**Face of a pump's control panel**

- It frames a touch screen, marks four keys that gloved fingers can find, and hides the panel's holes.
- Datum: the centre of the screen. The panel is flat for 50 mm above it, 55 mm below and 110 mm to either side.
- A clear film already covers and seals the panel. This part lies on it.
- Screen: 71 × 52 mm visible, in a cut-out of 79 × 66 mm.
- Keys: 20 mm holes at (±55, ±13.5) mm. In each, a 6.8 mm switch button lies level with the panel and moves 0.3 mm. The switch needs 2.6 N.
- Flush standoff ends, 4.2 mm across, to be hidden: at (±46, ±28) and (±65, ±33) mm.
- Wiped with water and 70% ethanol.
- 200 a year.

The sealing is done by the film beneath, so this one may have an open window and only has to hide, frame and flex. I take black PET, 0.3 mm thick. It bends easily and stands ethanol. It is formed hot over the four keys, then routed.

- **Outline:** 142 × 78 mm with 5 mm corners. It reaches 3.9 mm past the outermost standoff ends.
- **Window:** 71 × 52 mm, the visible screen. The film covers the edge of the cut-out by 4 mm at the sides and 7 mm above and below.
- **Keys:** flat domes, 16 mm across and 0.3 mm high. Whether a gloved finger feels them is to be tested. Their foot is 16.6 mm wide in a 20 mm hole. That leaves a ring of 1.7 mm of free film to bend with the dome. The dome is hollow: its top goes down 0.3 mm before it meets the clear film on the button, then 0.3 mm more with the button, 0.6 mm in all.

CAD program (build123d, mm):

```python
"""Key overlay."""

from build123d import *

SCREEN = (71, 52)
OVERLAY = (142, 78)
FILM = 0.3
KEY_D = 16
KEY_RISE = 0.3
KEYS = [(x, y) for x in (-55, 55) for y in (-13.5, 13.5)]
CUT = Mode.SUBTRACT


def turned(*profile):
    """A solid of revolution about z, through (diameter, z)."""
    with BuildPart(mode=Mode.PRIVATE) as body:
        with BuildSketch(Plane.XZ):
            Polygon(*[(d / 2, z) for d, z in profile], align=None)
        revolve(axis=Axis.Z)
    return body.part


def overlay_outline():
    with BuildSketch(mode=Mode.PRIVATE) as film:
        RectangleRounded(*OVERLAY, 5)
        RectangleRounded(*SCREEN, 1, mode=CUT)
    return film.sketch


def key_dome():
    return turned((0, 0), (KEY_D + 2 * KEY_RISE, 0), (KEY_D, KEY_RISE), (0, KEY_RISE))


with BuildPart() as overlay:
    extrude(overlay_outline(), FILM)
    for z, mode in ((FILM, Mode.ADD), (0, CUT)):  # embossed keys
        with Locations(*[(x, y, z) for x, y in KEYS]):
            add(key_dome(), mode=mode)

result = overlay.part
```
